A pipe camera's head pans between the two arms of a fork. Each arm needs a cover that seals the drive or wiring inside it and takes the knocks meant for the lens. Positions are from the point where pan and roll axes cross.

- Arm: flat outer face 46 from the roll axis, 53 wide, from 31 ahead to 113 behind, where it is rounded off.
- Pocket in that face: 26 wide with round ends, from 13 ahead to 104 behind, with an O-ring round it. Parts in it stand up to 51.8 from the roll axis.
- Head: its flat side is 33.5 from the roll axis, and its lens ends 41 ahead. As it pans, the rim round its lamps swings out to 63.4 from the pan axis.
- The cover may not stand further than 63 from the roll axis.
- The crawler may be set down on its nose: 900 N on the tip.
- 10 m of sewage, and grit.
- 300 a year.

The outside should slide off pipe joints, so it is rounded in every direction, on a radius of 56 mm about the roll axis. Milling that from solid would waste most of the block. Investment casting in stainless 316 gives it directly, and the metal stands up to grit and sewage. The sealing face and the gate's stub are then milled.

The nose reaches 61 mm ahead, 20 mm beyond the lens, and comes down in front of the arm to 36 mm from the roll axis. That leaves 2.5 mm over the head's flat side. The nose stands 0.3 mm off the arm's end, which backs it up in a hard blow. As drawn, it is too short for a head that is turned aside: at about 55 degrees the lamps' rim stands 2.4 mm beyond the nose, and would take the 900 N. Before the cover is made, the nose must be lengthened by 4 mm, to 65 mm ahead.

Over the pocket the cover is hollowed to 52.3 mm, 0.5 mm clear of the parts inside. About 3.7 mm of metal remains in the middle and 2 mm at the hollow's edges, where fillets of 1 mm help. The thinnest wall, 1.4 mm, is between the hollow and the four screw recesses beside it. Six countersunk M4 screws in deep recesses press it on the O-ring, with their heads out of harm's way.

The part in OpenSCAD (millimetres):

```openscad
// Guard of the upper arm. The origin is on the roll axis, 172 behind the pan axis; x runs to the rear, z up.

$fn = 128;
eps = 0.01;

SIDES = [-1, 1];  // left, right
PAN_X = -172;
SCREW_D = 4;
SCREW_CLEARANCE = 4.5;
SUNK_HEAD = 2.24;  // ISO 10642 head over the thread's diameter

FORK_REAR = -54.5;
FORK_R = 53;
FORK_ROUND = 19;
FORK_TOP = 46;
FORK_TIP = -203;
ARM_HALF = 26.5;
BELT_POCKET_R = 13;
BELT_POCKET_END = PAN_X + 91;
GUARD_SCREW_AT = [for (k = [0:2], s = SIDES) [-197 + 53 * k, s * 19]];
GUARD_R = 56;
GUARD_TIP = -233;
GUARD_BROW = -211;
GUARD_CHEEK = -219;
GUARD_LIP = 36;
GUARD_END = [-69, -58];  // at the sides, in the middle
GUARD_ROOF = 52.3;
GUARD_SEAT = 50.6;
GUARD_EAVE = 47.8;
GUARD_BEVEL = 30;  // above the eave a bevel of so many degrees runs along each side
GUARD_LIP_ROUND = 1.5;
GUARD_BAND = [
    [GUARD_CHEEK - 5, GUARD_LIP + 0.7],
    [GUARD_BROW + 1.5, GUARD_EAVE, 28],
    [0, GUARD_EAVE],
    [0, GUARD_R],
    [GUARD_CHEEK - 5, GUARD_R]
];
GUARD_PROFILE = [  // radius, x
    [0, GUARD_TIP - 4],
    [GUARD_LIP - 0.5, GUARD_TIP - 4],
    [GUARD_R, GUARD_BROW, 32],
    [GUARD_R, FORK_REAR + 3, FORK_ROUND + 3],
    [0, FORK_REAR + 3]
];
GUARD_HOLLOW_R = BELT_POCKET_R + 0.1;
GUARD_HOLLOW_ROUND = 1;
GUARD_RECESS = [9, 4.5];  // diameter and height of a counterbore above the seat

// Radius of an arc over a chord of twice that half, with that rise
function arc_radius(half, rise) = (half * half + rise * rise) / (2 * rise);

NOSE_R = arc_radius(ARM_HALF, GUARD_CHEEK - GUARD_TIP);
NOSE_X = GUARD_TIP + NOSE_R;
TAIL_R = arc_radius(ARM_HALF, GUARD_END[1] - GUARD_END[0]);
TAIL_X = GUARD_END[1] - TAIL_R;

function xy(p) = [p[0], p[1]];
function unit(v) = v / norm(v);

// Points of the arc of radius r that rounds the corner between two neighbours
function rounded(before, corner, after, r) =
    let (
        a = unit(before - corner),
        b = unit(after - corner),
        half = acos(a * b) / 2,
        centre = corner + unit(a + b) * r / sin(half),
        start = corner + a * r / tan(half) - centre,
        from = atan2(start[1], start[0]),
        sweep = (180 - 2 * half) * (cross(a, b) < 0 ? 1 : -1),
        steps = ceil(abs(sweep) * $fn / 360)
    )
    [for (i = [0:steps]) centre + r * [cos(from + sweep * i / steps), sin(from + sweep * i / steps)]];

// A face through corners [u, v], or [u, v, radius] where the corner is rounded
module outline(corners) {
    n = len(corners);
    polygon([
        for (i = [0:n - 1])
            each len(corners[i]) == 2
                ? [corners[i]]
                : rounded(xy(corners[(i + n - 1) % n]), xy(corners[i]), xy(corners[(i + 1) % n]), corners[i][2])
    ]);
}

module guard_plan() {
    intersection() {
        hull() {
            translate([NOSE_X, 0]) circle(NOSE_R);
            translate([TAIL_X, 0]) circle(TAIL_R);
        }
        translate([GUARD_TIP - 1, -ARM_HALF])
            square([GUARD_END[1] - GUARD_TIP + 2, 2 * ARM_HALF]);
    }
}

// Rounds the lower edge of the nose
module lip_round() {
    translate([NOSE_X, 0, GUARD_LIP])
        rotate_extrude()
            difference() {
                translate([NOSE_R - GUARD_LIP_ROUND, -eps])
                    square(GUARD_LIP_ROUND + eps);
                translate([NOSE_R - GUARD_LIP_ROUND, GUARD_LIP_ROUND])
                    circle(GUARD_LIP_ROUND, $fn = 48);
            }
}

// Bevel along the side at +y, swept inwards and up
module side_bevel() {
    multmatrix([
        [1, 0, 0, 0],
        [0, 0, -1, ARM_HALF],
        [0, 1, 1 / tan(GUARD_BEVEL), 0],
        [0, 0, 0, 1]
    ])
        translate([0, 0, -eps])
            linear_extrude(6 * sin(GUARD_BEVEL) + eps)
                outline(GUARD_BAND);
}

// Room for the belt, with a rounded edge at the roof
module hollow() {
    flat_r = GUARD_HOLLOW_R - GUARD_HOLLOW_ROUND;
    height = GUARD_ROOF - FORK_TOP;
    hull()
        for (x = [PAN_X, BELT_POCKET_END])
            translate([x, 0, FORK_TOP])
                rotate_extrude()
                    polygon([
                        [0, -1],
                        [GUARD_HOLLOW_R, -1],
                        for (a = [0:7.5:90])
                            [flat_r + GUARD_HOLLOW_ROUND * cos(a), height - GUARD_HOLLOW_ROUND + GUARD_HOLLOW_ROUND * sin(a)],
                        [0, height]
                    ]);
}

// Countersunk clearance hole with its counterbore; z = 0 is the seat
module screw_hole() {
    r = SCREW_CLEARANCE / 2;
    sink_r = SUNK_HEAD * SCREW_D / 2;
    bottom = FORK_TOP - GUARD_SEAT - eps;
    rotate_extrude($fn = 96)
        polygon([
            [0, GUARD_RECESS[1]],
            [GUARD_RECESS[0] / 2, GUARD_RECESS[1]],
            [GUARD_RECESS[0] / 2, 0],
            [sink_r, 0],
            [r, r - sink_r],
            [r, bottom],
            [0, bottom]
        ]);
}

// The guard without its screw holes
module guard_casting() {
    difference() {
        intersection() {
            translate([0, 0, GUARD_LIP])
                linear_extrude(GUARD_R)
                    guard_plan();
            rotate([0, 90, 0])
                rotate([0, 0, 90])
                    rotate_extrude(angle = 180)
                        outline(GUARD_PROFILE);
        }
        lip_round();
        side_bevel();
        mirror([0, 1, 0]) side_bevel();
        translate([FORK_TIP - 0.3, -FORK_R, 0])
            cube([0.3 - FORK_TIP, 2 * FORK_R, FORK_TOP]);
        hollow();
    }
}

difference() {
    guard_casting();
    for (p = GUARD_SCREW_AT)
        translate([p[0], p[1], GUARD_SEAT])
            screw_hole();
}
```
